This is the hollow input shaft of a robot joint: up to 2020 rpm, 4.4 N m from the motor, 4 N m from the brake. Heights are from its front end.

- 0 to 7 mm and 86 to 93 mm: ball bearings, bore 30 mm
- 10 to 24 mm: the gear's wave generator, bore 36 mm, pressed on from the rear
- 44 to 48 mm: a rubber lip seal for 35 mm, which keeps the gear's grease in. The shaft enters it rear end first
- 53 to 83 mm: the rotor's aluminium hub, pressed on. Its 32 mm bore grips from 53 to 65 mm; behind that it is hollow
- 93 to 99.5 mm: an encoder ring, bore 30.06 mm, bonded on
- 99.5 to 101 mm: the brake disc, with an opening 28.56 mm across two flats
- from 107.7 mm: a 30 mm circlip, 1.5 mm thick

A fixed plate lies at 112.5 mm. A 23 mm cable tube, turning slowly, passes through the shaft. We build 10,000 a year.

Torque hardly matters here: even at the flats, the brake's 4 N m gives only about 4000 / 2200 = 1.8 MPa. The press fits stress the shaft far more. The hub, 72 mm outside, squeezes it with about 60 MPa, which makes 2 × 60 × 32² / (32² − 24²) = 270 MPa at the bore. The steel yields at 650 MPa or more, so it holds. Fits and the seal decide. I turn the shaft from quenched and tempered 42CrMo4 hollow bar, which can also be hardened locally.

The 24 mm bore clears the cable tube by 0.5 mm, and the shaft ends at 112 mm, 0.5 mm short of the plate.

Behind the wave generator's stop no seat grows toward the rear, so every piece there goes on from that end. The seal's track is 35 mm, 1 mm smaller than the wave generator's seat, so pressing that on cannot scratch it. The track is induction hardened and ground, and a 20° lead-in at its rear opens the seal's lip. Alone it falls short: it begins at 33.9 mm, where a 35 mm seal wants 32 mm or less, so the lip could catch on the edge and be cut. A longer lead-in would take away the hub's stop. So I have the shaft fitted with a polished sleeve, a tool that serves every shaft. It slides over the 32 mm seat up to the hub's stop, and is 34 mm outside there, so that it just covers the edge. Over the 30 mm seat behind, its bore narrows too, and its outside tapers to less than 32 mm. It is drawn off to the rear once the shaft is in, before the hub is pressed on.

Interference on the radius is 0.009 mm at the bearings, 0.02 mm at the wave generator and 0.04 mm at the hub, whose aluminium grows more when warm.

Two flats, 28.4 mm across, take the brake disc's torque. They leave 2.2 mm of wall.

The part in build123d (millimetres):

```python
"""Size 4 motor shaft, drawn in its place in the joint: its front end lies at z = -68, its rear end at z = 44. The seal's track is induction hardened to 56 HRC and plunge ground. The wave generator passes over it without touching."""

import math
from dataclasses import dataclass
from build123d import *

WALL = 3
WEAR_COLLAR = 1
MOUTH_RELIEF = 0.5
LIP_RISE = 2.5
NECK_GAIN = 5
BEARING_WIDTH = 7
BEARING_SECTION = 6
PILOT = 2
BEARING_GRIP = 0.009
CAM_GRIP = 0.02
HUB_GRIP = 0.04
CAM_STEP, SEAL_LEAD, SEAL_LEAD_ANGLE = 0.5, 1.5, 20  # the wave generator's seat stands above the seal's track; a fitting sleeve leads the seal's lip over the edge at the hub's stop
CARRIER = 5
CARRIER_LIP = 1.5
PLATE = 2
PILLAR = 18
SPACER = 10
PILLAR_ANGLES = (30, 150, 270)
BRIDGE_ANGLE = 208
OUTPUT_READER_ANGLE = 337
PIN_BOSS = 6
PIN_HEAD = 12
WHEEL_AT = 8.5
WHEEL = 1.2
LINING = 2
SHIM = 1
BRAKE_DISC = 1.5
SHAFT_FLAT = 0.8
SHAFT_FLAT_ANGLES = (90, 270)
RING_HUB = 8.5
RING_SHOULDER = 0.5
CABLE_TUBE_WALL = 2
GROMMET_BRIM = 1
LID_SKIRT = 1.35
CORD_ROOM = 1.15
TONGUE_TOP = LID_SKIRT + CORD_ROOM
TALL_POST = 55
LONG_POST = 50
REAR_POST = 45


def tan(degrees):
    return math.tan(math.radians(degrees))


@dataclass(frozen=True)
class Wave:
    """A wave spring washer with its force at its working height, and how many lie nested."""

    inner: float
    outer: float
    strip: float
    height: float
    newtons: float
    count: int = 1

    @property
    def stack(self):
        return self.height + (self.count - 1) * self.strip


@dataclass(frozen=True)
class Connector:
    """A socket and its plug. Those of one board differ in size or in the place of their key rib, so that no lead fits another's socket."""

    name: str
    length: float
    width: float
    height: float
    key: float
    poles: str
    grams: float
    heavy: int = 0  # power pins


POWER = Connector("Power", 11, 16, 8, 3, "2 power and 2 data poles, 30 A", 2, 2)
MOTOR = Connector("Motor", 11, 16, 8, -3, "3 poles, 30 A", 2, 3)
MOTOR_ENCODER = Connector("Motor encoder", 6, 8, 4, 2, "4 poles, 1 A, code A", 0.3)
OUTPUT_ENCODER = Connector("Output encoder", 6, 8, 4, -2, "4 poles, 1 A, code B", 0.3)
BRAKE = Connector("Brake", 6, 8, 4, 0, "2 poles, 1 A, code C", 0.3)


@dataclass(frozen=True)
class Guide:
    """The sleeve that leads the bus from a drive board into the cable tube."""

    name: str
    seat_r: float  # the board's middle hole, which the plug passes
    tube_bore_r: float  # of the narrowest tube that it goes into
    tie_r: float  # the tie beside it, clear of the encoder ring's hub and with room to draw the plug

    @property
    def brim_r(self):
        return self.seat_r + 1.5


LARGE_GUIDE = Guide("Large lead guide", 9, 7.5, 15.5)


@dataclass(eq=False)
class Size:
    """One size of joint. Its origin is where the side port (+x) meets the axis; the lid is at +z, the output at -z."""

    number: int
    r: float  # barrel
    end: float  # from the origin to the output seam
    seam: float
    rim: float  # lid seat's height on the axis
    slope: float
    crown: float
    lid_edge: float
    post_r: float
    posts: dict  # the lid posts' angles, by their length
    gear: str  # catalogue size and series of the strain wave gear
    gear_r: float
    gear_height: float
    race_height: float
    spline_r: float
    pitch_r: float
    cam_height: float
    bolt_r: float
    output_r: float
    screw: int
    gear_screw: int
    output_screw: int
    z_output: float  # the gear's output face
    flange: float
    web: float
    shaft_r: float
    bore_r: float
    tube_r: float  # the cable tube under the output encoder's ring
    circlip: tuple  # DIN 471: thickness, groove radius
    preload: Wave  # of the shaft's bearings
    clutch: Wave
    stator_r: float
    stack: float
    overhang: float
    gap_r: float
    rotor_r: float
    slots: int
    poles: int
    ring_r: float
    pillar_r: float
    window: float
    wire: float  # of the motor's phases
    bus: Connector
    phases: Connector
    guide: Guide
    motor: tuple  # N m, rpm
    torque: tuple  # N m: the lesser of the motor's steady torque at 75% efficiency and the gear's largest average; the drive's limit, within the gear's repeated peak
    speed: float
    grams: dict
    carrier_angles: tuple = PILLAR_ANGLES  # the carrier's screws, the motor's leads and the output encoder's socket lie between the lid posts
    lead_angle: float = BRIDGE_ANGLE
    output_socket_angle: float = OUTPUT_READER_ANGLE

    def __post_init__(self):
        self.clamped = self.number > 2
        self.inner_r, self.board_r, self.run_r = self.r - WALL, self.r - 9, self.r - 6
        self.mouth_r, self.z_mouth = self.gear_r + MOUTH_RELIEF, WEAR_COLLAR - self.end
        self.peg_r, self.pin_r = (self.mouth_r + self.r) / 2, self.ring_r + PIN_HEAD / 2 + 3
        self.z_top = self.rim + self.r * tan(self.slope) + TONGUE_TOP + 1.5
        self.connectors = {"bore": self.bus, "port": self.bus, "motor": self.phases, "motor encoder": MOTOR_ENCODER, "output encoder": OUTPUT_ENCODER, "brake": BRAKE}
        self.crest_r = self.r - 13
        self.neck_r = self.crest_r - LIP_RISE
        self.throat_r = self.neck_r - WALL
        self.stout_r = self.throat_r - NECK_GAIN
        self.bearing_r, self.track_r, self.hub_r = self.shaft_r + BEARING_SECTION, self.shaft_r + 2.5, self.shaft_r + 1
        self.cam_r, self.carrier_r = self.track_r + CAM_STEP, self.inner_r - MOUTH_RELIEF
        self.tube_body_r = self.tube_r + RING_SHOULDER
        self.tube_bore_r = self.tube_body_r - CABLE_TUBE_WALL
        self.coil_r, self.post_angles = (self.stator_r + self.gap_r) / 2, sum(self.posts.values(), ())
        self.z_gear = self.z_output + self.gear_height
        self.z_race = self.z_gear - self.race_height
        self.z_pilot = self.z_output + PILOT
        self.z_front = self.z_pilot + self.preload.height
        self.z_cam = self.z_front + BEARING_WIDTH + 3
        self.z_web, self.z_tips = self.z_gear + self.web, self.z_race + self.gear_screw
        self.z_stack = self.z_web + 1 + self.overhang
        self.z_hub = self.z_stack - 3.5
        self.z_coils = self.z_stack + self.stack + self.overhang
        self.z_carrier = self.z_coils + 1.5
        self.z_deck = self.z_carrier + CARRIER
        self.z_rear = self.z_deck - CARRIER_LIP - BEARING_WIDTH
        self.z_pin = self.z_deck + PIN_BOSS
        self.z_wheel = self.z_deck + WHEEL_AT
        self.z_disc = self.z_wheel - LINING - BRAKE_DISC
        self.z_flats, self.flat_r = self.z_disc - 0.5, self.shaft_r - SHAFT_FLAT
        self.z_clip = self.z_wheel + WHEEL + self.clutch.stack + SHIM
        self.z_plate = self.z_deck + PILLAR + PLATE
        self.z_under = self.z_output - self.flange
        self.z_tube, self.z_anchor = self.z_under + 1, self.z_under - GROMMET_BRIM
        self.z_tube_end = self.z_plate + RING_HUB
        self.z_board = self.z_plate + SPACER


SIZE_4 = Size(
    number=4, r=75.5, end=81.5, seam=13, rim=53, slope=19.5, crown=89, lid_edge=12,
    post_r=63, posts={TALL_POST: (30, 330), LONG_POST: (90, 270), REAR_POST: (150, 210)},
    gear="32 high torque", gear_r=71, gear_height=48, race_height=28, spline_r=56, pitch_r=40.6, cam_height=14,
    bolt_r=66, output_r=47, screw=5, gear_screw=40, output_screw=16, z_output=-72, flange=8, web=5,
    shaft_r=15, bore_r=12, tube_r=11, circlip=(1.5, 14.3), preload=Wave(35, 41.6, 0.5, 2, 75), clutch=Wave(30.3, 42, 0.5, 1.5, 95, 3),
    stator_r=57.5, stack=25, overhang=6.5, gap_r=43.5, rotor_r=36, slots=24, poles=28,
    ring_r=30, pillar_r=52, window=20, wire=2.6, bus=POWER, phases=MOTOR, guide=LARGE_GUIDE,
    motor=(4.3, 2100), torque=(281, 333), speed=120,
    grams=dict(race=1130, spline=1380, flexspline=180, cam=410, stator=549, coils=370, rotor=367, bearing=26, ring=50),
    carrier_angles=(60, 180, 300), lead_angle=194, output_socket_angle=342,
)


def profile(*points, plane=Plane.XZ):
    """A closed outline through (r, z) points. A third number rounds that corner or, if negative, chamfers it."""
    with BuildSketch() as outline:
        Polygon(*[p[:2] for p in points], align=None)
        for r, z, size in (p for p in points if len(p) == 3):
            corner = outline.vertices().sort_by_distance((r, z, 0))[0]
            if size > 0:
                fillet(corner, size)
            else:
                chamfer(corner, -size)
    return plane * outline.face()


def around(r, angles, z=0):
    """Places on a circle, each with its x pointing outward."""
    return [Rot(0, 0, a) * Pos(r, 0, z) for a in angles]


s = SIZE_4

journal, shoulder, top = s.shaft_r + BEARING_GRIP, s.z_front + BEARING_WIDTH, s.z_deck + PILLAR - 0.5  # bearing seats m5, as the shaft is hollow
cam, hub, track, (clip, groove) = s.cam_r + CAM_GRIP, s.hub_r + HUB_GRIP, s.z_cam + s.cam_height, s.circlip
with BuildPart() as shaft:
    revolve(profile(
        (s.bore_r, s.z_front), (journal, s.z_front, -0.5), (journal, shoulder), (s.shaft_r + 1.5, shoulder), (s.shaft_r + 1.5, shoulder + 1),
        (s.cam_r + 1.5, shoulder + 1, -0.3), (s.cam_r + 1.5, s.z_cam), (cam, s.z_cam), (cam, track), (s.track_r, track + SEAL_LEAD),
        (s.track_r, s.z_hub - SEAL_LEAD), (s.track_r - SEAL_LEAD * tan(SEAL_LEAD_ANGLE), s.z_hub), (hub, s.z_hub), (hub, s.z_rear, -0.3),
        (journal, s.z_rear), (journal, s.z_clip), (groove, s.z_clip), (groove, s.z_clip + clip + 0.1), (journal, s.z_clip + clip + 0.1),
        (journal, top, -0.4), (s.bore_r, top),
    ))
    with Locations(around(s.flat_r, SHAFT_FLAT_ANGLES, s.z_flats)):
        Box(2 * SHAFT_FLAT, s.shaft_r, PILLAR, align=(Align.MIN, Align.CENTER, Align.MIN), mode=Mode.SUBTRACT)

result = shaft.part
```
